Join a landing leg of a drone to its skid. The datum is the point where the two axes cross, at a right angle.

The skid is a 12 mm tube that must run through, as the same skid serves two legs. The leg is a 14 mm steel tube that leans 10° from the vertical. It ends 9 mm from the datum and has a 3 mm cross hole, parallel to the skid, 20 mm from the datum. The ground is 10.5 mm below the skid's axis, and the joint must not touch it.

A leg yields at about 770 N; this joint should outlast it. Expect wet grass, grit and knocks. 800 a year.

The part is round about the leg's axis apart from two cross holes, so it is turned to 17 mm from 6061-T6 bar and then drilled in a jig.

A blind bore of 14.1 mm takes the leg over 21 mm, down to its seat at 9 mm. That length gives the bond its area, and a pin through the 3 mm hole backs it up. The wall round the leg is 1.45 mm.

The skid passes through a 12.1 mm hole. Between it and the leg's seat lie about 3 mm of metal, so the leg presses on the skid directly through the part. On roughly 180 mm² of projected area, 770 N is 4 MPa.

The lower end is a ball of 8.5 mm radius about the datum. It stays 2 mm off the ground whatever the lean, and has no edge to catch in grass.

The model, in build123d:

```python
"""Foot."""

from build123d import *

LOW = (Align.CENTER, Align.CENTER, Align.MIN)
LEG_D = 14
LEG_BORE, LEAD_IN = LEG_D + 0.1, 0.4  # the leg's tube is used as drawn
FOOT_D = 17
FOOT_TOP = 30
FOOT_SEAT = 9
FOOT_PIN_Z = 20
FOOT_PIN_D = 3
SKID_D = 12

with BuildPart() as foot:
    Cylinder(FOOT_D / 2, FOOT_TOP, align=LOW)
    chamfer(foot.edges().group_by(Axis.Z)[-1], 0.4)
    Sphere(FOOT_D / 2)
    with Locations((0, 0, FOOT_TOP)):
        CounterSinkHole(LEG_BORE / 2, LEG_BORE / 2 + LEAD_IN, FOOT_TOP - FOOT_SEAT, counter_sink_angle=90)
    Cylinder(SKID_D / 2 + 0.05, 2 * FOOT_D, rotation=(0, 90, 0), mode=Mode.SUBTRACT)
    with Locations((0, 0, FOOT_PIN_Z)):
        Cylinder(FOOT_PIN_D / 2, 2 * FOOT_D, rotation=(0, 90, 0), mode=Mode.SUBTRACT)

result = foot.part
```
